This part closes the base of a turning camera and carries everything that turns. Heights in mm above the table, on the turning axis.

- Base: inside radius 37.9; four posts with 2 mm screws rise to z 25.8, at (±17.5, -15) and (±17.5, 18). Each has a seat in its top, 5 across, with its floor at z 25.
- Turning body: underside at z 38.6. Its journal, 24 across, ends at z 31.3 on a screwed disc of 26.8. It rests on a ring 32.6 x 27.6 x 1, top at z 36.6, which must be centred. A lug, 5° wide, at radius 35.5 to 37.3, hangs to z 36; at mid-travel it is on the -y side.
- Motor: face at z 24.5, shaft on the axis, 2.9 mm screws at (6.5, ±15.5).
- A 2.2 harness rolls round the body's drum of radius 17.5 and must be held below. Its plug, 16.8 x 3.2, must pass.
- Speaker: its foam seal presses on the -y face of a baffle in the base, at y 25.7 to 26.8. The baffle's opening, 24 across round z 19.7, runs out at its top, z 33.8, and must be closed above the speaker.

Travel is 350° between stops. The motor gives up to 25 mN m; a pull on the head gives 1.2 N m of tilting moment. Yearly need: 60,000.

Bearing, motor mount and cable chamber share one axis, so they belong in one piece. I mould it in ABS as a 1.6 mm disc, 75.5 mm across, with its top at z 35.6.

In the middle stands a sleeve, 6.2 mm long. Its bore tapers with the journal and leaves 0.3 mm of play across it for grease. Outside it is 27.3 mm and centres the ring. Its lower end stops 0.3 mm above the retaining disc, which overlaps it by 1.3 mm. The 1.2 N m then goes into ring and disc, some 30 mm apart, as about 40 N.

A fence at radius 34 leaves the harness a rolling bend of 7 mm radius between itself and the drum. A rib 5° wide meets the lug, also 5° wide, so 350° remain.

Bosses hang down to the motor and the base's posts; a grooved seat takes the harness's clamp. A window of 18.6 x 3.8 passes the plug, and an arched tongue closes the speaker's baffle. All of it draws along the axis, without slides.

The part in build123d (millimetres):

```python
"""Deck. Closes the base, and carries the pan journal's sleeve, the fence of the harness's chamber, the stop and the motor"""

import math
from build123d import *

PLATE = 1.6  # thickness of the disc
RIB = 1.1
DRAFT = 0.6  # bosses, ribs and bores
BOSS_D = 4.4  # for the 2 mm thread-forming screws
PILOT_D = 1.6
MOTOR_BOSS_D = 5.8  # for the 2.9 mm screws
MOTOR_PILOT_D = 2.3
SHAFT_OFFSET = 6.5
EAR_PITCH = 31
FEET = [(x, y) for x in (-17.5, 17.5) for y in (-15, 18)]  # the base's posts
POST_Z = 25  # where the deck's bosses stand in the base's posts
SPEAKER_Z = 19.7
SPEAKER_OPEN_D = 24
BAFFLE_Y = 25.65
PAN_RANGE = 350
DECK_Z, FLOOR_Z, DISC_D = 34, 38.6, 75.5  # undersides of deck and turning body; the disc's diameter
JOURNAL_D, JOURNAL_PLAY, JOURNAL_Z = 24, 0.3, 31.3  # greased
LIFT_PLAY = 0.3
PAN_MOTOR_Z = 24.5
FENCE_R = 34
PAN_STOP_R, PAN_PLAY = (35.5, 37.3), 0.4  # the stop's lugs; under drum and lug and over the fence
HARNESS_D, HARNESS_SQUEEZED = 2.2, 1.6  # free, and under a clamp's tongue
CLAMP_REACH = 3.4
CLAMP_TONGUE = 1
CLAMP_CHEEK = 1.2
BASE_GRIP = (-31.4, 0, 30.5, 90)
PLUG_WINDOW = (18.6, 3.8)  # passes the harness's plug square on
DECK_WINDOW = (30.9, 154)
LOW = (Align.CENTER, Align.CENTER, Align.MIN)


def tan(degrees):
    return math.tan(math.radians(degrees))


def peg(d, root, tip, at=(0, 0), draft=DRAFT):
    """A boss or a core pin along z: d across at its tip, and wider by the draft toward its root."""
    plane, high = Plane((*at, root), z_dir=(0, 0, tip - root)), abs(tip - root)
    return Solid.make_cone(d / 2 + high * tan(draft), d / 2, high, plane) if draft else Solid.make_cylinder(d / 2, high, plane)


def pin(d, start, end, at=(0, 0)):
    """A plain cylinder along z."""
    return peg(d, start, end, at, 0)


def pilot(mouth, end, at, d=PILOT_D):
    """The cored hole for a thread-forming screw: d across at its mouth."""
    return peg(d - 2 * abs(end - mouth) * tan(DRAFT), mouth, end, at)


def rib(wide, long, root, tip, at=(0, 0), turn=0, draft=DRAFT):
    """A rib along z: wide x long at its tip, and larger by the draft toward its root."""
    more = 2 * abs(tip - root) * tan(draft)
    ends = [Pos(*at, z) * Rot(0, 0, turn) * Wire.make_rect(wide + m, long + m) for z, m in ((root, more), (tip, 0))]
    return Solid.make_loft(ends, ruled=True)


def sector(inner, outer, middle, angle, start, end):
    """A piece of a ring about z."""
    section = Face(Wire.make_polygon([(inner, 0, start), (outer, 0, start), (outer, 0, end), (inner, 0, end)]))
    return Solid.revolve(section, angle, Axis.Z).rotate(Axis.Z, middle - angle / 2)


def clamp_place(grip):
    """On the tip of a clamp's boss, which stands to the right of the heading; x points to the harness."""
    *at, heading = grip
    return Pos(*at) * Rot(0, 0, heading + 90) * Pos(-CLAMP_REACH, 0, -CLAMP_TONGUE - HARNESS_SQUEEZED / 2)


def clamp_seat(grip, root):
    """A boss that hangs from root, and beside it a round-bottomed groove for the harness"""
    place, deep, end = clamp_place(grip), CLAMP_TONGUE + HARNESS_SQUEEZED, CLAMP_REACH + HARNESS_D / 2 + CLAMP_CHEEK
    high = root - place.position.Z
    with BuildPart() as seat:
        add([peg(BOSS_D, high, 0), rib(end, 2, high, 0, (end / 2, 0))])
        with BuildSketch(Plane.XZ):
            with Locations((CLAMP_REACH, 0)):
                SlotOverall(2 * deep, HARNESS_D, rotation=90)
        extrude(amount=BOSS_D, both=True, mode=Mode.SUBTRACT)
        add(pilot(0, min(high, 6), (0, 0)), mode=Mode.SUBTRACT)
    return place * seat.part


def plug_window(r, degrees, aside=0):
    """The slot by which the harness enters or leaves its chamber"""
    with BuildPart() as window:
        with BuildSketch(Plane.XY.offset(DECK_Z)):
            with Locations(Rot(0, 0, degrees) * Pos(r, aside)):
                SlotOverall(*PLUG_WINDOW, rotation=90)
        extrude(amount=FLOOR_Z + PLATE - DECK_Z, taper=-2 * DRAFT)
    return window.part


PAN_EARS = [(SHAFT_OFFSET, y) for y in (-EAR_PITCH / 2, EAR_PITCH / 2)]
STOP_ANGLE = (360 - PAN_RANGE) / 2

top, bottom, sleeve = DECK_Z + PLATE, JOURNAL_Z + LIFT_PLAY, FLOOR_Z - 0.8
with BuildPart() as deck:
    add(pin(DISC_D, DECK_Z, top))
    chamfer(deck.edges().group_by(Axis.Z)[0], 0.4)
    add([peg(JOURNAL_D + 3.3, DECK_Z, bottom), pin(JOURNAL_D + 3.3, top, sleeve)])  # the sleeve centres the thrust ring
    with BuildSketch(Plane.XZ):  # the fence
        with Locations((FENCE_R + RIB / 2, top)):
            Trapezoid(RIB, FLOOR_Z - PAN_PLAY - top, 90 - 2 * DRAFT, align=(Align.CENTER, Align.MIN))
    revolve(axis=Axis.Z)
    add([sector(FENCE_R + 0.5, PAN_STOP_R[1], 90, STOP_ANGLE, top, FLOOR_Z - PAN_PLAY - 0.1), clamp_seat(BASE_GRIP, DECK_Z)])
    add(plug_window(*DECK_WINDOW), mode=Mode.SUBTRACT)
    for x, y in FEET:
        add([peg(BOSS_D + 0.4, DECK_Z, POST_Z, (x, y)), rib(9, RIB, DECK_Z, DECK_Z - 2, (0.75 * x, 0.75 * y), math.degrees(math.atan2(y, x)))])
    for x, y in PAN_EARS:
        add([peg(MOTOR_BOSS_D, DECK_Z, PAN_MOTOR_Z, (x, y)), rib(2.4, 3, DECK_Z, bottom + 0.4, (0.83 * x, 0.83 * y), math.degrees(math.atan2(y, x)))])
    with BuildPart() as tongue:  # closes the baffle above the speaker
        add(rib(SPEAKER_OPEN_D - 0.4, 1, DECK_Z, SPEAKER_Z + 6.5, (0, BAFFLE_Y + 0.6)))
        with Locations(Location((0, BAFFLE_Y, SPEAKER_Z), (-90, 0, 0))):
            Cylinder(SPEAKER_OPEN_D / 2, 6, mode=Mode.SUBTRACT)
            Cone(SPEAKER_OPEN_D / 2 + 1, SPEAKER_OPEN_D / 2 - 0.2, 0.7, align=LOW, mode=Mode.SUBTRACT)  # leads in over the foam
    add([peg(JOURNAL_D + JOURNAL_PLAY - 0.14, FLOOR_Z, JOURNAL_Z), peg(JOURNAL_D, sleeve + 0.1, sleeve - 0.5, draft=45)], mode=Mode.SUBTRACT)
    add([pilot(POST_Z, DECK_Z, at) for at in FEET] + [pilot(PAN_MOTOR_Z, DECK_Z, at, MOTOR_PILOT_D) for at in PAN_EARS], mode=Mode.SUBTRACT)

result = deck.part
```
